A drone lands with the help of a camera and a laser rangefinder that look down through a window in its nose. This part holds both under an upright equipment panel. They must come out together through a door behind the panel.

Datum: midway between two M3 nuts, in the plane of the panel's rear face; mm.
- The nuts sit at 26 to each side. The panel is 1.5 thick and ends 11 below them.
- Both sensors' backs lie square to the panel, 27 below the nuts. Each has two M3 threads in its back, 24 forward of the panel's rear face, at 11 and 33 to its side of the middle.
- Antenna tabs stand 53 to each side of the middle.
- On the panel's rear face, the power switch starts 40 to the aircraft's right of the middle and reaches down to 9 below the nuts; other units start 12 above the nuts.
- The sensors weigh 36 g together and must keep their aim in vibration.
- 60 a year.

Both sensors sit on one piece, so they keep their aim to each other and leave together when two screws are undone. Those screws enter from behind, straight ahead of the door.

One fold in 1.5 mm 5052 does the job. A tongue lies on the panel's rear face and runs down past its lower edge; a shelf then turns forward under the panel. The shelf's underside is 27 mm below the nuts, where the sensors' backs bear on it. With 36 g to carry, it needs no ribs.

The bracket is 77 mm wide, which leaves 5.5 mm beside the outermost holes, 1.5 mm to the power switch and 14.5 mm to each antenna tab. The shelf runs 8 mm past the sensors' holes. All six holes are 3.4 mm for M3. It is laser cut and folded to an inside radius of 2 mm.

The part in build123d (millimetres):

```python
"""Sensor bracket. Reaches forward under the panel, and holds camera and rangefinder over the window.

x runs to the aircraft's right, y up the panel, and z aft from its rear face; the brief's datum, midway between the nuts, is at (0, -235, 0).
"""

from build123d import *

SIDES = (-1, 1)  # the aircraft's left and right
HANG = (Align.CENTER, Align.CENTER, Align.MAX)
SHEET, BEND_IN = 1.5, 2
CLEAR = {3: 3.4, 4: 4.5, 6: 6.6, 8: 8.4}
PANEL_DROP = 262
SENSOR_X = 22
SENSOR_OUT = 24
BRACKET_HALF = 38.5
BRACKET_SCREW = (26, -235)


def sink(d, depth):
    """A round hole down from each active location."""
    Cylinder(d / 2, depth, align=HANG, mode=Mode.SUBTRACT)


def rod(d, start, end):
    way = Vector(end) - Vector(start)
    return Solid.make_cylinder(d / 2, way.length, Plane(start, z_dir=way))


def folded(points, inside=BEND_IN):
    """The section of a sheet that is bent along these points of its middle line."""
    with BuildLine() as middle:
        FilletPolyline(*points, radius=inside + SHEET / 2)
    with BuildSketch() as strip:
        trace(middle.line, SHEET)
    return strip.sketch


SENSOR_SCREWS = [(side * SENSOR_X + x, -SENSOR_OUT) for side in SIDES for x in (-11, 11)]
BRACKET_SCREWS = [(side * BRACKET_SCREW[0], BRACKET_SCREW[1]) for side in SIDES]

shelf = SHEET / 2 - PANEL_DROP
with BuildPart() as bracket:
    extrude(Plane.YZ * folded([(BRACKET_SCREW[1] + 6, SHEET / 2), (shelf, SHEET / 2), (shelf, -SENSOR_OUT - 8)]), BRACKET_HALF, both=True)
    add([rod(CLEAR[3], (x, shelf - 1, z), (x, shelf + 1, z)) for x, z in SENSOR_SCREWS], mode=Mode.SUBTRACT)
    with Locations(*[(x, y, SHEET) for x, y in BRACKET_SCREWS]):
        sink(CLEAR[3], SHEET)

result = bracket.part
```
